In a slotted rodless cylinder, a yoke 40 mm long passes through the slot, and a guide at each of its ends must part the inner sealing band from the outer steel band and carry both past it at 500 mm/s. Heights are from the bore's axis: the inner band's underside rests at -15.2 mm and must rise 8.6 mm, the outer band's upper side rests at -20 mm and must drop 4.4 mm, each in two equal arcs over 32 mm from the yoke's end. The slot is 6 mm wide at its narrowest, and the yoke's end offers a 5 mm thick blade with a round seat of 5.2 mm, centred 4 mm inside the end at -15 mm and open to it by a 3.2 mm neck; 200 a year, running dry.

Both bands rub on this piece all its life, so I choose acetal, which slides on polyurethane and steel without oil. The whole shape is a flat outline. It can be cut by laser from 5 mm sheet, with no mould for 200 pieces, and tumbled to smooth the running edges. At 5 mm it matches the blade and leaves 0.5 mm each side in the slot.

Two equal arcs over 32 mm need a radius of (32² + lift²) / (4 × lift): 31.9 mm for the inner band and 59.3 mm for the outer. Those are the upper and lower edges. The bands leave them halfway, at 16 mm, so a guide 21 mm long supports the whole first arc. Its nose is rounded to 3 mm.

A 5 mm round key on a 3 mm neck hangs it in the yoke's seat. It slides in sideways and needs no screw.

The model, in build123d:

```python
"""Band guide. Its two arcs part the sealing band from the cover band and carry both past the yoke; it lies flat, with x from the yoke's middle and the height from the bore's axis as its y."""

from build123d import *

FAR = 150  # height of the blank, ample before the two arcs trim it
BARREL_H = 40
BAND_KEEL = -15.2
BAND_LIFT, BAND_RAMP = 8.6, 32  # each band leaves its seat in two like arcs over so long a way
COVER_BAND_DROP = 4.4
YOKE_L = 40
BLADE_W = 5
BAND_GUIDE_L, GUIDE_KEY_D, GUIDE_KEY_NECK, GUIDE_KEY_X, GUIDE_KEY_Z = 21, 5, 3, 16, -15  # a round key hangs each guide in the blade's end


def ramp_radius(lift):
    return (BAND_RAMP**2 + lift**2) / (4 * abs(lift))


heel = YOKE_L / 2
with BuildPart() as part:
    with BuildSketch() as outline:
        with Locations((heel, 0)):
            Rectangle(BAND_GUIDE_L, FAR, align=(Align.MIN, Align.CENTER))
        for seat, lift, s in ((BAND_KEEL, BAND_LIFT, 1), (-BARREL_H / 2, COVER_BAND_DROP, -1)):
            with Locations((heel, seat + s * (lift - ramp_radius(lift)))):
                Circle(ramp_radius(lift), mode=Mode.INTERSECT)
        fillet(outline.vertices().group_by(Axis.X)[-1], 3)
        fillet(outline.vertices().group_by(Axis.X)[0], 0.8)
        with Locations((GUIDE_KEY_X, GUIDE_KEY_Z)):
            Circle(GUIDE_KEY_D / 2)
            Rectangle(heel - GUIDE_KEY_X + 1, GUIDE_KEY_NECK, align=(Align.MIN, Align.CENTER))
    extrude(amount=BLADE_W)

result = part.part
```
